A small clip is shut by this spring, which sits round its 1.6 mm pivot pin and pushes the two jaws' rear ends apart. It has 4.34 mm from the pin's axis to the inside of each jaw's back and 6.4 mm between the ears, and it can press on the jaws about 13 mm behind the pin, where the thumb pad's rim on one jaw and a shoulder before the tail on the other keep its legs' tips from sliding back. The tips, 20 mm ahead, must close with at least 4 N; at full opening, 35.5 degrees further on, a thumb 10.8 mm behind the pin may need 20 N at most. The clip is opened by hand many times a day, and 120,000 are needed a year.

The two limits are 80 N mm shut and 216 N mm open, so the spring must be soft and well wound up beforehand. That takes many turns, and the room allows a coil of 6.8 mm mean diameter.

With 1.1 mm music wire, 4.44 turns and two 12.9 mm legs, which count as 0.4 of a turn, the rate is 206,000 x 1.1⁴ / (3,667 x 6.8 x 4.84) = 2.5 N mm a degree. Wound by 39 degrees it gives 97 N mm, or 4.9 N at the tips. Fully open it gives 186 N mm, or 17 N at the thumb, and the wire bears about 1,430 MPa, or 1,620 on the inside of the coil, where its curvature adds 14%. That is 0.74 of its 2,200, and music wire takes about 0.78 before it sets.

The coil is 7.9 mm across and 6.1 mm wide, so the jaws' backs and ears guide it and it needs no arbor. In the shut clip, as modelled, the straight legs splay by 11.4 degrees each, to reach the two jaws. Free, before the 39 degrees are wound in, they splay by 30.9 degrees each, and the spring must be coiled to that. The wire is stress relieved and oiled.

The model, in CadQuery:

```python
"""Spring, as it sits in the shut clip; free, its legs stand 39 degrees further apart."""

import math

import cadquery as cq

WIRE_D, COIL_R, COIL_PITCH, COIL_TURNS = 1.1, 3.4, 1.12, 4  # spring
LEG_L = 12.9
LEG_SPLAY = 11.4
COIL_WRAP = 360 * COIL_TURNS + 180 - 2 * LEG_SPLAY
COIL_W = COIL_PITCH * COIL_WRAP / 360


def coil_point(t):
    """The point at the fraction t of the coil."""
    angle = math.radians(LEG_SPLAY - 90 + COIL_WRAP * t)
    return cq.Vector(COIL_R * math.cos(angle), COIL_R * math.sin(angle), COIL_W * (t - 0.5))


def spring_path():
    """The wire's centre line: a coil about z, and two legs that point to -x."""
    splay = math.radians(LEG_SPLAY)
    first = cq.Vector(-math.cos(splay), -math.sin(splay), 0)
    last = cq.Vector(-math.cos(splay), math.sin(splay), 0)
    points = [coil_point(i / 50) for i in range(51)]
    coil = cq.Edge.makeSpline(points, tangents=[first * -1, last], scale=False)
    return cq.Wire.assembleEdges(
        [
            cq.Edge.makeLine(points[0] + first * LEG_L, points[0]),
            coil,
            cq.Edge.makeLine(points[-1], points[-1] + last * LEG_L),
        ]
    ), cq.Plane(origin=points[0] + first * LEG_L, xDir=(0, 0, 1), normal=first * -1)


path, start = spring_path()
spring = cq.Workplane(start).circle(WIRE_D / 2).sweep(path, transition="transformed")

result = spring
```
